- Presses a toothed belt into a grooved clamp block, so that the belt can pull a counterweight.
- Datum: centre of the block's grooved face, which is 160 mm high and 70 mm wide.
- Belt: 40 mm wide, centred, running the full height. Its back stands 2 mm above the block's face.
- Eight M6 screws, 27 mm to each side, at 15 and 65 mm above and below the centre. They pass through into the plate behind, and each is tightened to 3 kN.
- The belt's teeth push outward with up to 0.8 kN at a hard stop.
- Guide shoes near both ends leave 74 mm across.
- One per machine, 200 a year; dry, with powder dust.

Tightening loads this plate more than the belt does. The screws sit 7 mm outside the belt's edges and try to bow the plate over it. The belt presses back over its whole width, on each half 10 mm from the middle on average, so the lever to the plate's middle is 27 - 10 = 17 mm. Four screws on one side give 12 kN x 17 mm = 204 Nm. With a section 160 mm high and 6 mm thick, 960 mm³, that is 213 MPa, and a hard stop, with 0.4 kN more on each side, makes it 220 MPa. S235 yields at 235 MPa, so the plate stays straight, but with little to spare: the screws must not be tightened beyond their 3 kN. At 3 mm it would see 850 MPa from tightening alone and take a permanent bow, and the teeth in the middle would lose their pressure.

The outline matches the block at 70 x 160 mm. All sixteen teeth are then covered, and 2 mm is left beside each guide shoe. The eight 6.6 mm holes clear the belt's edge by 3.7 mm, so no screw touches its cords.

It is a flat laser blank with drilled holes, zinc plated, with nothing to fold or tap.

CAD program (OpenSCAD, mm):

```openscad
// Clamp cover.
//
// The origin is the centre of the face that lies on the belt's back, 2 mm out from the block's grooved face.
// x runs across the belt, y is up, z points away from the belt. The screws' (y, z) are the machine's axes, here x and y.

$fn = 96;

CLAMP_LENGTH = 160;
CLAMP_WIDTH = 70;
CLAMP_COVER_T = 6;
CLAMP_GAUGE = 27;
CLAMP_CLOSERS = [for (y = [-CLAMP_GAUGE, CLAMP_GAUGE], z = [-65, -15, 15, 65]) [y, z]];  // close a clamp on the belt
CLEARANCE = 6.6;  // M6
eps = 0.01;

module clamp_plate(thickness, screws, hole) {
    difference() {
        translate([-CLAMP_WIDTH / 2, -CLAMP_LENGTH / 2, 0])
            cube([CLAMP_WIDTH, CLAMP_LENGTH, thickness]);
        for (p = screws)
            translate([p[0], p[1], -eps])
                cylinder(d = hole, h = thickness + 2 * eps);
    }
}

clamp_plate(CLAMP_COVER_T, CLAMP_CLOSERS, CLEARANCE);
```
